A watertight pot (IP67, 200 a year) holds a pond buoy's battery and electronics, hanging through a float's 224 mm well. Heights count from the float's deck, on the axis. Four M10 bolts hold it on a 304 mm circle, at 0° and every 90°; solar panels start 134 mm out on the 45° lines.

A 254 mm dome with a 249 mm bore in its rim seats at +81 on a 232 × 4 mm O-ring, under a 40° V-band gripping 15 mm. A deck needs M5 threads at +74, on a 188 mm circle at 45°, 120°, 225° and 315°; a battery tray needs them at -185, spaced 96 × 111 mm.

Ports at +35: M20 × 1.5 at 0° and 180°, M12 × 1.5 at -45° and 60°, M16 × 1 at 90°. Cable ties 2.5 mm wide hold the panels' leads to the flange, 20 mm beside the 45° lines. An M12 × 1.5 probe enters the floor 84 mm out at 0°. Below, an 80 mm buffer, top at -195, can push up with 540 N.

Flange, lugs, bosses and pot in one watertight piece point to a casting, and 200 a year to sand. A356 is milled at the faces that seal or seat, then impregnated and powder coated.

The body is 218 mm across with 5 mm walls and 1° of draft, which leaves about 5 mm to the well. The hanging flange is a 250 mm square: its corners reach the bolts, while a round one reaching them would lie under the panels. Two 4 mm holes in each of its sides take the ties.

The 6 mm floor is at -208 with its middle raised by 14 mm, because a flat floor would run into the buffer. Four bosses on it carry the tray.

Each port has a flat boss 114 mm from the axis, giving 10 mm of metal for the thread. The rim has a 20° flank for the band, a 248.2 mm spigot that centres the dome, and a groove 3 mm deep that squeezes the O-ring by a quarter before the faces meet.

CAD program (build123d, mm):

```python
"""Housing."""

import math
from functools import cache
from build123d import *

UP = (Align.CENTER, Align.CENTER, Align.MIN)
DOWN = (Align.CENTER, Align.CENTER, Align.MAX)
FLIP = Rot(180, 0, 0)
DRAFT = 1
COARSE = {3: 0.5, 4: 0.7, 5: 0.8, 6: 1, 8: 1.25, 10: 1.5}  # ISO metric pitches
TAP_RUN_OUT = 5  # a blind thread's core hole goes this much deeper
FLOAT_Z = 145
FLOAT_H = 131
SEAT_ANGLES = (45, 135, 225, 315)
FLOAT_TOP = FLOAT_Z + FLOAT_H
HOUSING_D, CAST_BLEND = 218, 4
HOUSING_WALL, HOUSING_DEPTH, HOUSING_FLOOR, HOUSING_EDGE = 5, 208, 6, 12
PUNT_D, PUNT_FOOT_D, PUNT_H = 86, 116, 14  # the floor's raised middle, over the mooring's buffer
FLANGE_W, FLANGE_T, FLANGE_CORNER, BOLT_CIRCLE, BOLT_HOLE, SPOT_D, SPOT_DEPTH = 250, 6, 8, 304, 12.5, 24, 0.5
PORT_Z, PORT_FACE, PORT_FACE_D, PORT_RISE = 35, 114, 32, 8
GLAND_ANGLES = (0, 180)
VENT_ANGLE = -45
GLAND_THREAD = 20
VENT_THREAD = 12
TIE_OUT = 119
TIE_ALONG = 20
TIE_HOLE = 4
GAS_VENT_ANGLE = 60
SWITCH_ANGLE = 90
SWITCH_THREAD = 16
COLLAR_D, COLLAR_Z, COLLAR_SLOPE_Z = 231, 63, 57
RIM_D, RIM_Z, RIM_GRIP, RIM_FLANK, RIM_ANGLE = 254, 76, 15, 6, 20  # the two coned flanges that the band wedges: a 40 degree V-band profile
MOUTH_Z, MOUTH_D, EDGE_BREAK = 81, 212, 0.5
SPIGOT_D = 248.2
SPIGOT_H = 4.5
SEAL_ID = 232
GROOVE_W = 5.4
GROOVE_DEPTH = 3
LUG_CIRCLE, LUG_W, LUG_Z, LUG_H, LUG_THREAD = 188, 16, 74, 20, 11
LUG_ANGLES = (45, 120, 225, 315)  # one stands out of step, so that the deck's holes meet them one way round only
PROBE_AT, PROBE_BOSS_D, PROBE_BOSS_H = (84, 0), 23, 6  # on the floor, for the probe's thread
TRAY_BOSS_D, TRAY_BOSS_H = 14, 17  # four on the floor, for the battery's tray
TAN_RIM = math.tan(math.radians(RIM_ANGLE))
POSTS = (96, 111)
TRAY_Z = FLOAT_TOP - HOUSING_DEPTH + HOUSING_FLOOR + TRAY_BOSS_H


def tan(degrees):
    return math.tan(math.radians(degrees))


def polar(radius, degrees):
    return radius * math.cos(math.radians(degrees)), radius * math.sin(math.radians(degrees))


def corners(pitch, centre=(0, 0)):
    """The four points of a rectangular pattern."""
    return [(centre[0] + i * pitch[0] / 2, centre[1] + j * pitch[1] / 2) for i in (-1, 1) for j in (-1, 1)]


def near(shapes, *points):
    """Of these vertices or edges, the one nearest to each point."""
    return [shapes.sort_by_distance(point)[0] for point in points]


def tapped(d, depth):
    """What a drill and a tap take out of a blind hole, down from z = 0."""
    with BuildPart() as part:
        Cylinder(d / 2, depth, align=DOWN)
        Cylinder((d - COARSE[d]) / 2, depth + TAP_RUN_OUT, align=DOWN)
    return part.part


def port(angle):
    """The face of a boss on the housing's wall; z points outward."""
    return Rot(0, 0, angle) * Pos(PORT_FACE, 0, PORT_Z) * Rot(0, 90, 0)


FLANGE_INSERTS = [Pos(*polar(BOLT_CIRCLE / 2, a), FLOAT_H) for a in range(0, 360, 90)]
TIE_HOLES = [(Rot(0, 0, a) * Pos(TIE_OUT, side * TIE_ALONG)).position for a in SEAT_ANGLES for side in (1, -1)]
DECK_SCREWS = [polar(LUG_CIRCLE / 2, a) for a in LUG_ANGLES]


@cache
def port_boss(stock=0):
    with BuildPart() as part:
        with Locations((0, 0, stock)):
            Cone(PORT_FACE_D / 2 + PORT_RISE, PORT_FACE_D / 2 - stock, PORT_RISE + stock, align=DOWN)
    return part.part


def floor_boss(d, height):
    r, lean = d / 2, height * tan(3 * DRAFT)
    with BuildPart() as part:
        with BuildSketch(Plane.XZ) as section:
            Polygon((0, -1), (r + CAST_BLEND + lean, -1), (r + CAST_BLEND + lean, 0), (r + lean, 0), (r, height), (0, height), align=None)
            fillet(near(section.vertices(), (r + lean, 0)), CAST_BLEND - 1)
        revolve(axis=Axis.Z)
    return part.part


def floor_line(wall):
    """The corners of the floor's underside from the axis outward; with a wall, of its top."""
    z, shift = wall - HOUSING_DEPTH, wall * math.tan(math.atan2(PUNT_H, (PUNT_FOOT_D - PUNT_D) / 2) / 2)
    return [(0, z + PUNT_H), (PUNT_D / 2 + shift, z + PUNT_H), (PUNT_FOOT_D / 2 + shift, z)]


@cache
def housing_room(stock=0):
    """The inside of the casting, with the deck's four lugs and the bosses for the tray and the probe."""
    r, floor = HOUSING_D / 2 - HOUSING_WALL, HOUSING_FLOOR - HOUSING_DEPTH
    low = r + floor * tan(DRAFT)
    with BuildSketch() as opening:
        Circle(r)
        with Locations(*[Rot(0, 0, a) * Pos(LUG_CIRCLE / 2 + LUG_W, 0) for a in LUG_ANGLES]):
            SlotCenterToCenter(2 * LUG_W, LUG_W, mode=Mode.SUBTRACT)
        fillet(opening.vertices().filter_by(lambda v: math.hypot(v.X, v.Y) > r - 1 and abs(v.Y) > 1), CAST_BLEND)
    with BuildPart() as lugs:
        tip = (LUG_CIRCLE - LUG_W) / 2
        with BuildSketch(Plane.XZ):
            Polygon((tip - 1, LUG_Z + stock), (tip - 1, LUG_Z - LUG_H), (r + 1, LUG_Z - LUG_H - r + tip), (r + 1, LUG_Z + stock), align=None)
        revolve(axis=Axis.Z)
        extrude(opening.sketch, amount=2 * MOUTH_Z, mode=Mode.SUBTRACT)
    with BuildPart() as part:
        with BuildSketch(Plane.XZ) as section:
            Polygon(*floor_line(HOUSING_FLOOR), (low, floor), (r, 0), (r, MOUTH_Z + stock), (0, MOUTH_Z + stock), align=None)
            fillet(near(section.vertices(), (low, floor), *floor_line(HOUSING_FLOOR)[1:]), HOUSING_EDGE - HOUSING_WALL)
        revolve(axis=Axis.Z)
        add(lugs.part, mode=Mode.SUBTRACT)
        with Locations((*PROBE_AT, floor)):
            add(floor_boss(PROBE_BOSS_D, PROBE_BOSS_H), mode=Mode.SUBTRACT)
        with Locations(*[(*p, floor) for p in corners(POSTS)]):
            add(floor_boss(TRAY_BOSS_D, TRAY_BOSS_H + stock), mode=Mode.SUBTRACT)
    return part.part


def housing_body(rim, stock=0):
    """The outside of the casting; rim is its outline from the collar up to the axis."""
    r, low = HOUSING_D / 2, HOUSING_D / 2 - HOUSING_DEPTH * tan(DRAFT)
    with BuildPart() as part:
        with BuildSketch(Plane.XZ) as section:
            Polygon(*floor_line(0), (low, -HOUSING_DEPTH), (r, 0), (r + 2 * CAST_BLEND, 0), (r + 2 * CAST_BLEND, FLANGE_T),
                    (r, FLANGE_T), (r, COLLAR_SLOPE_Z), (COLLAR_D / 2, COLLAR_Z), *rim, align=None)
            fillet(near(section.vertices(), (low, -HOUSING_DEPTH)), HOUSING_EDGE)
            fillet(near(section.vertices(), (r, 0), (r, FLANGE_T), (r, COLLAR_SLOPE_Z), *floor_line(0)[1:]), CAST_BLEND)
        revolve(axis=Axis.Z)
        with BuildSketch(Plane.XY.offset(FLANGE_T)):
            RectangleRounded(FLANGE_W, FLANGE_W, FLANGE_CORNER, rotation=SEAT_ANGLES[0])
        extrude(amount=-FLANGE_T, taper=DRAFT)
        with Locations(*[port(a) for a in (*GLAND_ANGLES, VENT_ANGLE, GAS_VENT_ANGLE, SWITCH_ANGLE)]):
            add(port_boss(stock))
        fillet([e for e in part.edges() if e.geom_type not in (GeomType.CIRCLE, GeomType.LINE) and e.center().Z > 2 * FLANGE_T], CAST_BLEND)
    return part.part


r, edge = RIM_D / 2, RIM_Z - RIM_GRIP / 2
root, spigot, shoulder = edge - RIM_FLANK * TAN_RIM, SPIGOT_D / 2, MOUTH_Z - SPIGOT_H
rim = [(COLLAR_D / 2, root), (r - RIM_FLANK, root), (r, edge), (r, shoulder), (spigot, shoulder), (spigot, MOUTH_Z - EDGE_BREAK),
       (spigot - EDGE_BREAK, MOUTH_Z), (0, MOUTH_Z)]
with BuildPart() as part:
    add(housing_body(rim))
    add(housing_room(), mode=Mode.SUBTRACT)
    with BuildSketch(Plane.XZ):
        mouth = MOUTH_D / 2
        Polygon((0, LUG_Z), (mouth, LUG_Z), (mouth, MOUTH_Z - EDGE_BREAK), (mouth + EDGE_BREAK, MOUTH_Z), (0, MOUTH_Z), align=None)
        with Locations((SEAL_ID / 2, MOUTH_Z)):
            Rectangle(GROOVE_W, GROOVE_DEPTH, align=(Align.MIN, Align.MAX))
    revolve(axis=Axis.Z, mode=Mode.SUBTRACT)
    with Locations(*[(*p, LUG_Z) for p in DECK_SCREWS], *[(*p, TRAY_Z - FLOAT_TOP) for p in corners(POSTS)]):
        add(tapped(5, LUG_THREAD), mode=Mode.SUBTRACT)
    with Locations(*TIE_HOLES):
        Cylinder(TIE_HOLE / 2, FLANGE_T, align=UP, mode=Mode.SUBTRACT)
    with Locations((0, 0, FLANGE_T)), PolarLocations(BOLT_CIRCLE / 2, len(FLANGE_INSERTS)):
        CounterBoreHole(BOLT_HOLE / 2, SPOT_D / 2, SPOT_DEPTH, FLANGE_T)
    for angles, thread in ((GLAND_ANGLES, GLAND_THREAD), ((VENT_ANGLE, GAS_VENT_ANGLE), VENT_THREAD), ((SWITCH_ANGLE,), SWITCH_THREAD)):
        with Locations(*[port(a) for a in angles]):
            Cylinder(thread / 2, 3 * HOUSING_WALL, align=DOWN, mode=Mode.SUBTRACT)
    with Locations(Pos(*PROBE_AT, -HOUSING_DEPTH) * FLIP):
        CounterBoreHole(VENT_THREAD / 2, SPOT_D / 2, SPOT_DEPTH, HOUSING_FLOOR + 2 * PROBE_BOSS_H)

result = part.part
```
